This end shield bolts a servo motor to its machine and carries the front bearing, which takes 951 N radially. Depths count from the flange face: the machine side asks for a 62 mm square flange with a 60 mm spigot 2.5 mm high, four 5.5 mm holes on a 75 mm circle and four thread-forming screws on a 48 mm circle in the spigot face; the bearing, 42 × 13 mm, starts at 10.75 mm and slides against a wave washer, backed by a support ring and a 42 mm bore circlip whose front is at 6 mm, and all of these enter from the front. The motor housing, with a 52 mm bore and a 61 mm tube outside, butts at 8 mm, four M3 screws reach 5 mm into the shield at ±17 across and ±26.2 up from the axis, a 3 mm dowel stands out 4 mm at 27.8 to the left, seen from the machine, and 13.6 down, the joint must keep out spray, and 10,000 are made a year.

Spigot, flange, register and bearing seat belong in one piece, so I die cast it in A380 and turn the fits. Spigot, flange face and seat are cut in one chucking, which keeps the shaft true to the machine.

The seat is a plain 42.02 mm bore with a 44.5 mm circlip groove and a tapered mouth that leads the bearing in. A hub of 47 mm outside leaves 2.5 mm of wall round it.

Eight pockets, cored from behind to 2 mm from the flange face, thin the heavy ring between register and screw holes. The housing's end covers them. Ribs of 2.2 mm stand beside the tie-screw and dowel holes.

The M3 threads are 6.4 mm deep in 7.2 mm blind holes. They leave 0.8 mm of metal, so none of them breaks through the flange face. The register has a groove for a 1.5 mm O-ring.

The model, in CadQuery:

```python
"""Front shield."""

import math
import cadquery as cq

FRAME = 62
STOCK = 0.4  # on the machined faces of pressure die castings
DRAFT = 1.5
LEAD_IN = 0.5
REGISTER_PLAY = 0.02
REGISTER_L = 5
CORD_GROOVE_DEEP, CORD_GROOVE_W, CORD_GROOVE_FROM = 1.2, 2, 1.2
M3 = 3
M3_CORE = 2.5
DRILL_POINT = 140
FLANGE_T, FLANGE_CORNER_D = 8, 85
SPIGOT_D, SPIGOT_H, SPIGOT_CHAMFER = 60, 2.5, 0.7
MOUNT_CIRCLE, MOUNT_D = 75, 5.5
PILOT_CIRCLE, PILOT_D = 48, 2.5  # for the thread-forming screws of a shaft seal carrier
PILOT_DEEP = 6
FRONT_LEAD_L, FRONT_LEAD_D = 2, 42.6
FRONT_HUB_D, FRONT_HUB_END_AT = 47, 23.3
FRONT_REGISTER_D = 52
POCKET_IN, POCKET_OUT, POCKET_FLOOR_AT, POCKET_RIB_T = 26.8, 29, 2, 2.2  # pockets core the flange out from behind, under the housing's end
CORE_DRAFT = 2  # in bores that the die forms
FRONT_BEARING_D = 42
FRONT_SEAT_D = FRONT_BEARING_D + 0.02
FRONT_CLIP_AT = 6
FRONT_CLIP_T = 1.75
FRONT_CLIP_GROOVE_D = 44.5
CLIP_PLAY = 0.1
SUPPORT_T = 1
WAVE_H = 2
SUPPORT_AT = FRONT_CLIP_AT + FRONT_CLIP_T
WAVE_AT = SUPPORT_AT + SUPPORT_T
FRONT_BEARING_AT = WAVE_AT + WAVE_H
TOP_FLAT_W = 34
TIE_X = TOP_FLAT_W / 2
TIE_Y = 26.2
TIE_TAP = 6.4
TIE_DRILL = 7.2
DOWEL_HOLE, DOWEL_DEEP, HOLE_CHAMFER = 3.1, 4.5, 0.3  # in the shields
TIES = [(sx * TIE_X, sy * TIE_Y) for sx in (1, -1) for sy in (1, -1)]
DOWEL = (27.8, -13.6)
ROOT_R = 0.5


def slope(length, angle=DRAFT):
    return length * math.tan(math.radians(angle))


def half_section(points):
    """The sketch for a revolve about z, from (radius, z)."""
    return cq.Workplane("XZ").polyline(points).close()


def blind_hole(d, deep, chamfer=0):
    """A drilled hole from z = 0 down, ending in the drill's point."""
    mouth = [(d / 2 + chamfer, 0), (d / 2, -chamfer)] if chamfer else [(d / 2, 0)]
    return half_section([(0, 0), *mouth, (d / 2, -deep), (0, -deep - slope(d / 2, 90 - DRILL_POINT / 2))]).revolve()


def register_cut(d, face, way):
    """What the lathe takes off outside a register of diameter d that stands on a face; way: +1 if it points along z."""
    r, floor = (d - REGISTER_PLAY) / 2, d / 2 - CORD_GROOVE_DEEP
    near, far = CORD_GROOVE_FROM, CORD_GROOVE_FROM + CORD_GROOVE_W
    outline = [(FRAME, 0), (r, 0), (r, near), (floor, near), (floor, far), (r, far), (r, REGISTER_L - LEAD_IN), (r - LEAD_IN, REGISTER_L), (FRAME, REGISTER_L)]
    return half_section([(x, face + way * z) for x, z in outline]).revolve()


def front_shield_casting():
    """As it leaves the die, which parts at the flange's front edge."""
    bore, spigot, register, hub = FRONT_BEARING_D / 2 - STOCK, SPIGOT_D / 2 + STOCK, FRONT_REGISTER_D / 2 + STOCK, FRONT_HUB_D / 2
    front, parting, back, step = -SPIGOT_H - STOCK, -STOCK, FLANGE_T + STOCK, FLANGE_T + REGISTER_L

    outline = cq.Sketch().rect(FRAME, FRAME).circle(FLANGE_CORNER_D / 2, mode="i").vertices().fillet(1)
    flange = (
        cq.Workplane("XY", origin=(0, 0, parting))
        .placeSketch(outline)
        .extrude(back - parting, taper=DRAFT)
    )
    mount_cores = (
        cq.Workplane("XY", origin=(0, 0, parting))
        .polarArray(MOUNT_CIRCLE / 2, 45, 360, 4)
        .circle(MOUNT_D / 2 - STOCK - slope(back - parting))
        .extrude(back - parting, taper=-DRAFT)
    )
    spigot_body = half_section([(0, front), (spigot, front), (spigot + slope(SPIGOT_H, 3), parting), (0, parting)]).revolve()
    hub_body = (
        half_section([(0, back), (POCKET_IN, back), (register, step), (hub + slope(FRONT_HUB_END_AT - step), step),
                      (hub, FRONT_HUB_END_AT), (0, FRONT_HUB_END_AT)])
        .revolve()
        .edges(cq.selectors.RadiusNthSelector(1)).fillet(1.5)
        .faces(">Z").edges().fillet(0.5)
    )

    pockets = cq.Sketch().circle(POCKET_OUT).circle(POCKET_IN, mode="s")
    for x, y in ((TIE_X, TIE_Y), DOWEL):  # a rib stands beside each hole
        for side in (1, -1):
            pockets = pockets.rect(FRAME, POCKET_RIB_T, angle=side * math.degrees(math.atan2(y, x)), mode="s")
    pockets = pockets.clean().vertices().fillet(0.9)
    pocket_cores = (
        cq.Workplane("XY", origin=(0, 0, back))
        .placeSketch(pockets)
        .extrude(POCKET_FLOOR_AT - back, taper=CORE_DRAFT)
        .faces("<Z").edges().fillet(ROOT_R)
    )

    waist = bore - slope(FRONT_BEARING_AT - front, CORE_DRAFT)
    bore_core = half_section([(0, front), (bore, front), (waist, FRONT_BEARING_AT), (bore, FRONT_HUB_END_AT), (0, FRONT_HUB_END_AT)]).revolve()
    return flange.cut(mount_cores).union(spigot_body).union(hub_body).cut(pocket_cores).cut(bore_core)


seat, groove, spigot = FRONT_SEAT_D / 2, FRONT_CLIP_GROOVE_D / 2, SPIGOT_D / 2
groove_end = FRONT_CLIP_AT + FRONT_CLIP_T + CLIP_PLAY
front_cut = half_section([(0, -2 * SPIGOT_H), (FRAME, -2 * SPIGOT_H), (FRAME, 0), (spigot, 0), (spigot, SPIGOT_CHAMFER - SPIGOT_H), (spigot - SPIGOT_CHAMFER, -SPIGOT_H), (0, -SPIGOT_H)]).revolve()
seat_cut = half_section([(0, -SPIGOT_H), (FRONT_LEAD_D / 2, -SPIGOT_H), (seat, FRONT_LEAD_L - SPIGOT_H), (seat, FRONT_CLIP_AT), (groove, FRONT_CLIP_AT), (groove, groove_end), (seat, groove_end),
                         (seat, FRONT_HUB_END_AT), (0, FRONT_HUB_END_AT)]).revolve()
pilot = blind_hole(PILOT_D, PILOT_DEEP).val()
pilots = (
    cq.Workplane("YX", origin=(0, 0, -SPIGOT_H))
    .polarArray(PILOT_CIRCLE / 2, 45, 360, 4)
    .eachpoint(lambda loc: pilot.moved(loc), True)
)
flange_back = cq.Workplane("XY", origin=(0, 0, FLANGE_T))

shield = (
    front_shield_casting()
    .cut(front_cut)
    .cut(seat_cut)
    .cut(register_cut(FRONT_REGISTER_D, FLANGE_T, 1))
    .copyWorkplane(flange_back)
    .polarArray(MOUNT_CIRCLE / 2, 45, 360, 4)
    .hole(MOUNT_D)
    .cut(pilots)
    .copyWorkplane(flange_back)
    .pushPoints(TIES)
    .hole(M3_CORE, TIE_DRILL)
    .copyWorkplane(flange_back)
    .pushPoints(TIES)
    .cskHole(M3, M3 + 2 * HOLE_CHAMFER, 90, depth=TIE_TAP)
    .cut(blind_hole(DOWEL_HOLE, DOWEL_DEEP, HOLE_CHAMFER).translate((*DOWEL, FLANGE_T)))
)

result = shield
```
